Technicians pull a 1 kg power supply out of a rack by this part, with up to 100 N straight forward. It also has to fold at least 80 degrees up and down, out of the way of cords, and stay where it is put.

It hangs on two steel ears, 1.52 mm thick and 35.8 apart between their mid-planes. Each ear is 6 mm high and ends in a 3 mm radius round a 2 mm cross hole, which takes a spring pin 5 mm long. The pins' axis is the datum and lies 13.5 mm in front of the case.

Measured from the middle between the ears, a mains plug may stand 20.5 mm to one side, and the case ends 21 mm to the other. Nothing may reach more than 20 mm forward of the axis. Warm air at up to 70 °C blows through it. Any plastic must be flame-retardant. Yearly quantity: 100,000.

A U-shaped loop in glass-filled nylon, injection moulded, carries the pull and stays stiff in warm air. Its bar is 5 mm deep and 5.6 high. As a beam on two pins it sees 100 x 35.8 / 4 = 895 N mm, about 42 MPa, which this nylon bears.

Arms 5 mm wide make the loop 40.8 mm wide overall, which leaves only 0.1 mm to the plug. The handle can shift sideways by the 0.25 mm of play in its forks, so the two may touch; the same play lets the arm give way. Inside, fingers have 30.8 mm of width, and 17.8 mm between bar and case.

Each arm ends in a fork with 0.25 mm of play on both sides of the ear. The fork's floor lies 3.25 mm from the axis; it clears the ear's round end and meets its straight edge just past 90 degrees, so the handle needs no other stop. The pin holes are drilled in line after moulding, 2 mm wide, so the spring pins rub and hold the handle in place.

Grooves 1.2 mm deep core out the bar from both faces. Draft is 1 degree from the middle.

The part in FreeCAD (millimetres):

```python
"""Handle. Its origin lies on the pivot's axis."""

import math

import FreeCAD as App
import Part
from FreeCAD import Vector

PANEL_T = 1.52
FAN = 40
EAR_SPAN = 35.8
EAR_H = 6
PIN_D = 2
HANDLE_REACH, HANDLE_W, HANDLE_H, HANDLE_R = 6.8, 5, 5.6, 1.5
GROOVE_W = 1.6
GROOVE_DEPTH = 1.2
FORK_PLAY = 0.25

drilled = True

ORIGIN = Vector(0, 0, 0)
X, Y, Z = Vector(1, 0, 0), Vector(0, 1, 0), Vector(0, 0, 1)


def loop(width, end, z, height, taper):
    radius = HANDLE_R + HANDLE_W / 2
    cx, cy = radius - HANDLE_REACH, EAR_SPAN / 2 - radius  # centre of the bend
    xo, xi = -HANDLE_REACH - width / 2, -HANDLE_REACH + width / 2
    inset = height * math.tan(math.radians(taper))
    section = Part.Face(
        Part.makePolygon(
            [
                Vector(xo, 0, z),
                Vector(xi, 0, z),
                Vector(xi - inset, 0, z + height),
                Vector(xo + inset, 0, z + height),
                Vector(xo, 0, z),
            ]
        )
    )
    centre = Vector(cx, cy, 0)
    bar = section.extrude(Y * cy)
    section = section.translated(Y * cy)
    bend = section.revolve(centre, Vector(0, 0, -1), 90)
    leg = section.rotated(centre, Z, -90).extrude(X * (end - cx))
    side = bar.multiFuse([bend, leg])
    return side.fuse(side.mirror(ORIGIN, Y)).removeSplitter()


half = loop(HANDLE_W, HANDLE_H, 0, HANDLE_H / 2, 1)
top_edges = [e for e in half.Edges if e.BoundBox.ZMin > HANDLE_H / 2 - 0.01]
half = half.makeFillet(1, top_edges)
handle = half.fuse(half.mirror(ORIGIN, Z)).removeSplitter()

# round the ends about the pivot
arc = Part.Arc(
    Vector(0, -FAN, HANDLE_H / 2),
    Vector(HANDLE_H / 2, -FAN, 0),
    Vector(0, -FAN, -HANDLE_H / 2),
).toShape()
lines = Part.makePolygon(
    [
        Vector(0, -FAN, -HANDLE_H / 2),
        Vector(0, -FAN, -HANDLE_H),
        Vector(-3 * HANDLE_REACH, -FAN, -HANDLE_H),
        Vector(-3 * HANDLE_REACH, -FAN, HANDLE_H),
        Vector(0, -FAN, HANDLE_H),
        Vector(0, -FAN, HANDLE_H / 2),
    ]
)
side_view = Part.Face(Part.Wire([arc] + lines.Edges)).extrude(Y * (2 * FAN))
handle = handle.common(side_view)

# grooves core out the bar
groove_end = EAR_H / 2 + 1.5
groove_taper = 3
lean = HANDLE_H / 2 * math.tan(math.radians(groove_taper))
beyond_groove = Part.Face(
    Part.makePolygon(
        [
            Vector(-groove_end + lean, -FAN, -HANDLE_H),
            Vector(HANDLE_H, -FAN, -HANDLE_H),
            Vector(HANDLE_H, -FAN, 0),
            Vector(-groove_end - lean, -FAN, 0),
            Vector(-groove_end + lean, -FAN, -HANDLE_H),
        ]
    )
).extrude(Y * (2 * FAN))
groove = loop(GROOVE_W, 0, -HANDLE_H / 2, GROOVE_DEPTH, groove_taper)
groove = groove.cut(beyond_groove)
handle = handle.cut(groove).cut(groove.mirror(ORIGIN, Z))

# forks for the ears; their floors stop the swing
fork_floor = -EAR_H / 2 - FORK_PLAY
fork_w = PANEL_T + 2 * FORK_PLAY
for y in (-EAR_SPAN / 2, EAR_SPAN / 2):
    fork = Part.makeBox(
        HANDLE_H - fork_floor,
        fork_w,
        2 * HANDLE_H,
        Vector(fork_floor, y - fork_w / 2, -HANDLE_H),
    )
    handle = handle.cut(fork)

if drilled:
    handle = handle.cut(Part.makeCylinder(PIN_D / 2, 2 * FAN, Vector(0, -FAN, 0), Y))

result = handle.removeSplitter()
Part.show(result)
```
